An arm holds a small gripper and a camera in front of a vertical slide, in a fibre welding station.

Datum: the ferrule's place between the gripper's open tips. Y is to the rear, Z up, X across.

- Slide plate: face at Y 73, M6 screws at X 0, Z 369 and 419.
- Gripper: 42 wide, its back at Y 10, its top at Z 95. M4 screws at X ±13, Z 87.5.
- Camera: back at Y −63, 46 wide, 75 high, centred at Z 211. M3 screws at X −14, Z 185 and X 14, Z 237. With its lens it weighs 0.26 kg.
- Sheet covers stand at X ±54. A fixed yoke joins them at Y −60 to −42, Z 270 to 324. Its notch, X ±28, is open from below up to Z 302.
- Two laser beams pass left and right of the gripper. The arm may not be wider than the gripper below Z 175.
- A side force of 1 N at the tip may move it by 5 µm.
- The arm moves up and down at 10 mm/s, from 16 below the place given here to 34 above it.
- All sizes in mm; 12 a year.

Three faces at three depths must stay in line with each other, so the arm is one piece, milled from a 40 mm plate of 6061-T6. A bolted arm would add joints between fibre and slide. The 40 mm width keeps it inside the gripper's 42 mm, out of both beams.

The profile runs from the slide plate down to the gripper, with a nose forward to the camera. A window through the middle takes out weight and leaves a closed frame, with members about 17 mm thick or more.

For side force I take the whole height at the thinnest rear member, 18 × 40 mm, and ignore the front one: 1 × 369³ / (3 × 69,000 × 96,000) = 2.5 µm in bending. That leaves room for twist below the 5 µm allowed.

The threads are blind: M6 13 mm deep, M4 10 mm and M3 7 mm. Rounded corners in the window suit a long cutter.

CAD program (build123d, mm):

```python
"""Gripper arm. Its origin is the ferrule. The nose carries the camera."""

from build123d import *

UP, DOWN, RIGHT, LEFT, REAR, FRONT = (Vector(v) for v in ((0, 0, 1), (0, 0, -1), (1, 0, 0), (-1, 0, 0), (0, 1, 0), (0, -1, 0)))
CUT = Mode.SUBTRACT


def span(size, middle=0):
    return middle - size / 2, middle + size / 2


PITCH = {2: 0.4, 2.5: 0.45, 3: 0.5, 4: 0.7, 5: 0.8, 6: 1, 8: 1.25, 10: 1.5, 12: 1.75, 16: 2}
UPRIGHT_Y = 470
WELD_Y, WELD_Z = 335, 1125
STAGE_H = 50
Z_RANGE = (-16, 34)
Z_STAGE_Z = 1540
GRIP_LIFT = 12  # above the weld point; the axis runs on 4 below it
GRIP_Z = WELD_Z + GRIP_LIFT
CARRIAGE_Z = Z_STAGE_Z - sum(Z_RANGE) / 2
LIFT_PLATE_T, ARM_W, ARM_PITCH = 12, 40, 50
GRIP_D = 20
GRIP_ROOF = 80
GRIP_HOLES = [(x, 87.5) for x in span(26)]
CAMERA_HOLES = [(-14, -26), (14, 26)]
CAMERA_Y, CAMERA_Z = 272, 1348


def outline(plane, corners):
    """A polygon; a third number rounds that corner."""
    with BuildSketch(plane) as sketch:
        Polygon(*[corner[:2] for corner in corners], align=None)
        for u, v, radius in (corner for corner in corners if len(corner) == 3):
            fillet(sketch.vertices().sort_by_distance((u, v, 0))[0], radius)
    return sketch.sketch


def prism(plane, corners, bounds, mode=Mode.ADD):
    low, high = sorted(bounds)
    extrude(outline(plane.offset(low), corners), high - low, dir=plane.z_dir, mode=mode)


def facing(point, way):
    return Plane(point, z_dir=way).location


def boss(points, way, d, length, mode=Mode.ADD):
    with Locations(*[facing(point, way) for point in points]):
        Cylinder(d / 2, length, align=(Align.CENTER, Align.CENTER, Align.MIN), mode=mode)


def drill(points, way, d, depth):
    """Holes into a face that looks along way."""
    boss(points, -Vector(way), d, depth, CUT)


def tap(points, way, d, depth):
    """Blind threads; the tap drill runs on by three pitches."""
    drill(points, way, d - PITCH[d], depth + 3 * PITCH[d])
    drill(points, way, d, depth)


def at_y(y, points):
    return [(x, y, z) for x, z in points]


def shifted(points, du, dv):
    return [(u + du, v + dv, *rest) for u, v, *rest in points]


ARM_BACK = UPRIGHT_Y - STAGE_H - LIFT_PLATE_T

back, top, nose, camera = ARM_BACK - WELD_Y, CARRIAGE_Z - GRIP_Z, CAMERA_Y - WELD_Y, CAMERA_Z - GRIP_Z
with BuildPart() as arm:
    prism(Plane.YZ, [(back, top + 40), (back - 28, top + 40, 5), (nose + 28, camera + 85, 10), (nose + 28, camera + 50, 9), (nose, camera + 50, 3),
                     (nose, camera - 36, 3), (GRIP_D / 2, camera - 36, 12), (GRIP_D / 2, GRIP_ROOF - 8), (36, GRIP_ROOF - 8, 5),
                     (48, camera + 40, 30), (back, top - 70)], span(ARM_W))
    prism(Plane.YZ, [(nose + 45, camera - 14, 9), (26, camera - 14, 9), (30, camera + 50, 9), (44, top - 45, 9), (nose + 45, camera + 75, 9)],
          span(ARM_W), CUT)
    tap([(0, back, z) for z in span(ARM_PITCH, top)], REAR, 6, 13)
    tap(at_y(nose, shifted(CAMERA_HOLES, 0, camera)), FRONT, 3, 7)
    tap(at_y(GRIP_D / 2, GRIP_HOLES), FRONT, 4, 10)

result = arm.part
```
